Please design the plate that holds two toothed links in mesh at the knees and elbows of a wearable lifting suit. They turn on two parallel pins, 36 mm apart, with 10 mm ends for the plate. A second plate on the far side completes the joint; its holes are 10 mm at the knees and 14 mm at the elbows.

Take the point midway between the pins as datum. The links' stop faces shut against each other there, from 12 to 16 mm to either side of the pins' line. A carer's or patient's fingers must not get in.

The elbow is the worst case, with the plates' middles 10 mm apart. The links pull apart with 0.3 kN, shared by both plates. A load of 147 N, 54 mm to one side, tilts the joint with 8 N m, and the drive twists it about the pins' line with 10 N m. Twelve a year, for dry rooms.

Fingers set the width. At 50 mm the plate reaches 25 mm from the pins' line, so the stop faces shut 9 mm inside its edge. Round ends of 15 mm radius close the outline at 66 mm long.

The twist is the main load. Shared by two separate 3 mm plates, 10 N m gives about 33 MPa in shear between the pins. The tilt becomes a pull of 0.8 kN in one plate, plus 0.15 kN of direct pull. Level with a hole about 88 mm² is left, so that is 11 MPa. 42CrMo4 carries that easily, and the hole edges stand up to the pins. Nickel plating keeps it from rusting.

The outline is laser-cut. The two 10 mm holes are then reamed together with those of the opposite plate, because any difference in spacing would skew the pins. For an elbow both plates are reamed to 10 mm, then the opposite one alone is opened out with a counterbore piloted in those holes, and reamed to 14 mm. Each hole has a 0.4 mm chamfer on both faces to find its pin. The plate is symmetrical, so it fits either way round.

The model, in CadQuery:

```python
"""Cheek plate."""

import math
import cadquery as cq

PIN = 10
LEAD = 0.4
MODULE = 2
TEETH = 18
TWIN = MODULE * TEETH
CHEEK_T = 3
CHEEK_R = 15
CHEEK_W = 50
CHEEK_BELLY = 16                                              # radius of the plate's sides over the links' teeth and stops


def polar(r, angle, x=0, y=0):
    return x + r * math.cos(math.radians(angle)), y + r * math.sin(math.radians(angle))


def belt(*wheels):
    """The outline of a belt laid anticlockwise round circles (x, y, r)."""
    pairs = list(zip(wheels, wheels[1:] + wheels[:1]))
    normals = [math.degrees(math.atan2(b[1] - a[1], b[0] - a[0]) - math.acos((a[2] - b[2]) / math.dist(a[:2], b[:2]))) for a, b in pairs]
    outline = cq.Workplane("XY").moveTo(*polar(wheels[0][2], normals[-1], *wheels[0][:2]))
    for k, (a, b) in enumerate(pairs):
        wrap = (normals[k] - normals[k - 1]) % 360
        outline = outline.threePointArc(*[polar(a[2], normals[k - 1] + wrap * part, *a[:2]) for part in (0.5, 1)])
        outline = outline.lineTo(*polar(b[2], normals[k], *b[:2]))
    return outline.close()


def belly(side):
    """The two circles round which one side of a cheek covers the links' teeth and stops."""
    return [(side * (CHEEK_W / 2 - CHEEK_BELLY), side * y, CHEEK_BELLY) for y in (-6, 6)]


def cheek_plate(hole):
    """So broad that a finger finds no gap that shuts."""
    return (
        belt((0, TWIN / 2, CHEEK_R), *belly(-1), (0, -TWIN / 2, CHEEK_R), *belly(1))
        .extrude(CHEEK_T / 2, both=True)
        .faces(">Z").workplane(origin=(0, 0, 0))
        .pushPoints([(0, -TWIN / 2), (0, TWIN / 2)])
        .hole(hole)
        .edges("%CIRCLE").edges(cq.selectors.RadiusNthSelector(0))
        .chamfer(LEAD)
    )


result = cheek_plate(PIN)
```
